Design the front half of a four-pole contactor case, which holds the fixed contacts and guides the moving ones. Poles lie 10.6 mm apart. With y from the rail's centre and z from the case's back, each pole has two strips, 8.8 x 1.9 mm, with upper faces at z 60, M3.5 screws at y ±21.4 that reach back to z 52.8, and square washers 7.9 x 7 mm. A carrier with a column of 8.4 x 8.8 mm per pole moves 5 mm back from rest, where the columns end at z 75; its side shoes are 9.1 mm wide. A 2 mm web joins the middle two columns up to z 73, and hollows in the upper and lower sides of all four stop 1.3 mm short of their front ends. Arcs must stay within their pole and away from the front, with 5.5 mm of air between poles. A wire may pull a strip outward with 60 N. The back half meets it at z 39, with 2.9 mm screws at (5.3, 29.2) and (-5.3, -29.2). Insulation must be V-0; 200,000 are made yearly.

Four chambers open to the rear can be formed by one core, so the housing is injection moulded, in PA6-GF30 V0; slides at the ends form the terminal bays. The walls between chambers grow from 1.2 to 1.5 mm with the draft.

Each strip enters from the end into a groove 1.8 mm high, which pinches its 1.9 mm. The bays are 8.2 to 8.3 mm wide at the washers, too narrow for their 10.6 mm diagonal, so they can't turn. The screws end in blind pockets of 3.9 mm, closed toward the magnet.

Sleeves round the columns reach back to z 67.5. With the columns pulled in to z 70, 2.5 mm of overlap still shuts their windows toward the front, though only 1.3 mm at the hollows and 0.5 mm at the web. Ribs on both sides guide the shoes with about 0.2 mm of play a side. Hooks and sockets on the front are moulded in one with it.

The marker tag is glued to the tops of the two lower hooks, 4 x 8 mm on each. Pockets for clips, at (±6.35, -12), would run into the middle chambers through holes of 1.6 x 2.3 mm, where hot gas could blow out when the tag is off. Without them, 4.8 mm of plastic closes the bores that core the hooks from behind. The tag's designer is asked to leave off its two clips, 6.6 mm long; once glued, the tag can't be pulled off and put back.

The part in CadQuery (millimetres):

```python
"""Contact housing."""

import cadquery as cq

DRAFT, PLAY, WALL, THIN = 0.5, 0.2, 1.7, 1.2
WIDTH = 45
DEPTH = 80
PITCH, BOTH = 10.6, (1, -1)
POLES = [(k - 1.5) * PITCH for k in range(4)]
PLATE = 1.9
FOOT_Y = 13.8
STROKE = 5
BODY_Y = 18.3
DECK = 30.5
SEAM = 39
END_Y = 29.2
CASE_SCREWS = [(POLES[2], END_Y), (POLES[1], -END_Y)]
COIL_SCREWS = [(POLES[0], END_Y), (POLES[3], END_Y), (POLES[3], -END_Y)]
PAD_W = 6.8
PAD_L = 6
EAR_TOP, EAR_BOTTOM, EAR_Z, RIB_Y, RIB_Z = 36.5, 33.5, 46.5, 32, 53.5
NOTCH_Z, PORT_H, PORT_Z = 37.7, 3.4, (40, 45.7)
ROOM_Y, LEDGE_Y, CHAMBER_Y, FRONT_Y, GUARD_Y = 23.8, 25.5, 17, 13.2, 28
CHAMBER_W, BAY_W, HEAD_W, HEAD_Z = 9.8, 9.4, 8.5, 66.5
GUARD_Z, FRONT, FRONT_T, HOOK_Z = 72, 75, 2.2, 79.5
SLEEVE_Y, SLEEVE_Z = 6.5, FRONT - STROKE - 2.5
LUG_W, LUG_Y, LUG_Z = 21, 33.5, 44.3
HOOK_X, HOOK_W, HOOK_Y, WINDOW_Y = 6.7, 4, 16, 5
SOCKET, SOCKET_X, SOCKET_Y, SOCKETS = 4.3, 17.9, 8.7, [(-1, -1), (1, -1), (1, 1)]
DIMPLE, DIMPLE_Y = 6.6, 10
TAG_Y = -12
TAG_Z = DEPTH - THIN
STRIP_Z = 60
STRIP_W = 8.8
ROOT_W = 6.2
SCREW_Y = 21.4
PINCH = 0.05
TIP_D = 4
TIP_T = 0.8
THREAD = 3.5
SCREW_L = 9
CLAMP_T = 0.8
ARCH = 1
MAIN_SCREWS = [(x, s * SCREW_Y) for x in POLES for s in BOTH]
POCKET_D, POCKET_Z = THREAD + 2 * PLAY, STRIP_Z + ARCH + CLAMP_T - SCREW_L - 0.6
COLUMN_W = 8.4
COLUMN_H = 8.8
WEB = 2
WEB_Z = 73
SHOE_X = 20.4
BARB = 0.5
HOOD_Z = 44.7
LEG_W = 1.2
LEG_H = 3
MIDDLE = [(0, 0)]


def drafted(w, h, length, r=0, taper=DRAFT):
    """A prism along z that narrows away from its foot; round if h is None."""
    sketch = cq.Sketch().circle(w / 2) if h is None else cq.Sketch().rect(w, h)
    if r:
        sketch = sketch.vertices().fillet(r)
    return cq.Workplane("XY").placeSketch(sketch).extrude(length, taper=taper)


def boss(spots, w, h, z0, z1, r=0, taper=DRAFT):
    """A boss or pocket of w x h at each spot, drafted from z0 to z1."""
    prism = drafted(w, h, abs(z1 - z0), r, taper)
    if z1 < z0:
        prism = prism.rotate((0, 0, 0), (1, 0, 0), 180)
    places = [cq.Location((x, y, z0)) for x, y in spots]
    return cq.Workplane("XY").pushPoints(places).eachpoint(lambda loc: prism.val().moved(loc))


def bay(xs, w, z0, z1, y, taper=DRAFT):
    """A recess, w wide from z0 to z1, at each x: it runs in from the ends as far as y."""
    prism = drafted(w, z1 - z0, EAR_TOP - y, taper=taper)
    places = [cq.Location((x, s * EAR_TOP, (z0 + z1) / 2), (1, 0, 0), 90 * s) for x in xs for s in BOTH]
    return cq.Workplane("XY").pushPoints(places).eachpoint(lambda loc: prism.val().moved(loc))


def housing_rooms():
    """What is open from behind: the armature's room and four arc chambers."""
    poles, ceiling, floor = [(x, 0) for x in POLES], GUARD_Z - 2, RIB_Z + 1.5
    corners = [(x, s * FRONT_Y / 2) for x in POLES for s in BOTH if (x / POLES[3], s) not in SOCKETS]
    return (
        # Rooms and coring
        boss(MIDDLE, 3 * PITCH + CHAMBER_W, 2 * (LEDGE_Y + PLAY), DECK, SEAM)
        .union(boss(MIDDLE, 3 * PITCH + CHAMBER_W, 2 * ROOM_Y, DECK, RIB_Z, r=1))
        .union(boss(poles, CHAMBER_W, 2 * ROOM_Y, DECK, floor, r=1))
        .union(boss(poles, CHAMBER_W, 2 * (CHAMBER_Y - 1.4), DECK, ceiling, r=1))
        .union(boss(corners, CHAMBER_W, FRONT_Y - 2.8, DECK, FRONT - FRONT_T, r=1))
        .union(boss([(s * HOOK_X, SOCKET_Y) for s in BOTH], 1.6, 4.6, ceiling, HOOK_Z - WALL))
        .union(boss([(s * HOOK_X, TAG_Y) for s in BOTH], 2.8, 3, ceiling, FRONT - 1))
        # Sleeves round the columns keep their windows shut over the whole stroke
        .cut(boss(MIDDLE, WIDTH, 2 * SLEEVE_Y, HOOK_Z, SLEEVE_Z))
        .union(boss(MIDDLE, 3, WEB + 4 * PLAY, RIB_Z, WEB_Z))
        # Bosses close the pockets of the terminal screws toward the magnet
        .cut(boss([(x, s * (SCREW_Y + 1)) for x in POLES for s in BOTH], POCKET_D + 2 * THIN, POCKET_D + 2 * THIN + 2, floor, POCKET_Z - 1, r=2))
        # The lugs are cored beside the holes for the housing screws
        .union(boss([(-0.7 * x, y) for x, y in CASE_SCREWS], 10.4, 5, SEAM, LUG_Z - WALL, r=0.8))
        .union(boss(CASE_SCREWS, 3.3, None, SEAM, LUG_Z))
    )


back, seat, under = DECK + PLAY, GUARD_Z - THIN, STRIP_Z - PLATE + PINCH
side = []
for s, ear in zip(BOTH, (EAR_TOP, EAR_BOTTOM)):
    edge = [(FOOT_Y - PLAY, back), (FOOT_Y, NOTCH_Z), (BODY_Y, NOTCH_Z), (BODY_Y + PLAY, back), (ear, back), (ear, EAR_Z), (RIB_Y, RIB_Z),
            (RIB_Y, GUARD_Z - 0.4), (GUARD_Y, GUARD_Z - 0.4), (GUARD_Y, seat), (CHAMBER_Y, seat), (CHAMBER_Y, GUARD_Z)]
    side += [(s * y, z) for y, z in edge][::s]
housing = (
    cq.Workplane("YZ").polyline(side).close().extrude(WIDTH / 2, both=True)
    .edges("|X").filter(lambda e: abs(e.Center().y) > RIB_Y - 0.1).fillet(0.8)
    .union(boss(MIDDLE, WIDTH, 2 * FRONT_Y, GUARD_Z, FRONT, r=1))  # the front cover is one with the housing
    .faces(">Z").edges().fillet(0.5)
)

# Hooks for add-on blocks; the marker tag is glued to the lower pair, as pockets for clips would open the chambers to the front
for s, tip in (1, HOOK_Z), (-1, TAG_Z):
    edge = [(WINDOW_Y, GUARD_Z), (HOOK_Y + 0.5, GUARD_Z), (HOOK_Y - 1.5, FRONT), (HOOK_Y - 1.5, FRONT + 1.5), (HOOK_Y, tip - 1.5), (HOOK_Y, tip), (WINDOW_Y + PLAY, tip)]
    hook = cq.Workplane("YZ").polyline([(s * y, z) for y, z in edge]).close().extrude(HOOK_W / 2, both=True)
    edge = [(DIMPLE_Y, GUARD_Z), (HOOK_Y + 0.5, GUARD_Z), (HOOK_Y - 1.5, FRONT), (DIMPLE_Y, FRONT)]
    bridge = cq.Workplane("YZ").polyline([(s * y, z) for y, z in edge]).close().extrude(HOOK_X, both=True)
    housing = housing.union(hook.translate((HOOK_X, 0, 0))).union(hook.translate((-HOOK_X, 0, 0))).union(bridge)
housing = (
    housing
    .union(boss([(0, -WINDOW_Y - WALL)], 2 * HOOK_X, 3, FRONT, TAG_Z))
    # Sockets for the blocks' pegs, and the carrier's windows
    .cut(boss([(0, DIMPLE_Y)], DIMPLE, DIMPLE, FRONT, FRONT - 1))
    .cut(boss([(sx * SOCKET_X, sy * SOCKET_Y) for sx, sy in SOCKETS], SOCKET, SOCKET, FRONT, GUARD_Z - 0.5))
    .cut(boss([(x, 0) for x in POLES], COLUMN_W + 3 * PLAY, 2 * WINDOW_Y - PLAY, FRONT, GUARD_Z))
    .cut(boss([(x, 0) for x in POLES], COLUMN_W + 3 * PLAY, COLUMN_H + 3 * PLAY, FRONT, SLEEVE_Z))
    .cut(boss(MIDDLE, 3, 2 * WINDOW_Y - PLAY, FRONT, WEB_Z))
    # From the ends: terminal bays between the ribs, which keep the clamps from turning
    .cut(bay([0], 3 * PITCH + BAY_W, DECK - 1, RIB_Z, LEDGE_Y))
    .cut(bay([0], 3 * PITCH + BAY_W, STRIP_Z, GUARD_Z - 3, RIB_Y - 1))
    .cut(bay(POLES, BAY_W, EAR_Z, HEAD_Z, LEDGE_Y))
    .cut(bay(POLES, HEAD_W, STRIP_Z - 1, FRONT, CHAMBER_Y))
    # Grooves pinch each strip at its pad and its tongue; the slot that lets its tip in vents the chamber to the end
    .cut(bay(POLES, STRIP_W + PLAY / 2, under, STRIP_Z - PINCH, CHAMBER_Y, taper=0))
    .cut(bay(POLES, ROOT_W + 2 * PLAY, under, STRIP_Z - PINCH, FRONT_Y, taper=0))
    .cut(bay(POLES, TIP_D + 2 * PLAY, under, STRIP_Z + TIP_T + PLAY, FRONT_Y, taper=0))
    .cut(bay(POLES, THREAD + PLATE + 4 * PLAY, STRIP_Z - THREAD - 2 * PLAY, STRIP_Z, SCREW_Y - 3))
    .cut(boss(MAIN_SCREWS, POCKET_D, None, under, POCKET_Z))
    .cut(bay([s * (PITCH - (BARB + PLAY) / 2) for s in BOTH], LEG_W + BARB + 2 * PLAY, HOOD_Z - PLAY, HOOD_Z + LEG_H + PLAY, ROOM_Y - 1, taper=0))
)

# Lugs for the two housing screws
lug = (
    cq.Workplane("XY", origin=(0, (LUG_Y + LEDGE_Y) / 2, SEAM))
    .placeSketch(cq.Sketch().trapezoid(LUG_W, LUG_Y - LEDGE_Y, 89))
    .extrude(LUG_Z - SEAM)
)
housing = (
    housing.union(lug).union(lug.rotate((0, 0, 0), (0, 0, 1), 180))
    # Pads keep the coil clamps from turning
    .union(boss([(x, y / END_Y * LEDGE_Y) for x, y in COIL_SCREWS], PAD_W, 2 * (END_Y - LEDGE_Y - PLAY) - PAD_L, SEAM, LUG_Z, taper=0))
    .cut(housing_rooms())
    # Guides for the carrier's shoes
    .union(boss([(sx * SHOE_X, sy * ((COLUMN_H + WALL) / 2 + PLAY)) for sx in BOTH for sy in BOTH], 2.4, WALL, SLEEVE_Z, LUG_Z))
    # Side ports, through which an interlock meets the carrier
    .cut(boss(MIDDLE, WIDTH + 2, PORT_H, *PORT_Z, taper=0))
)

result = housing
```
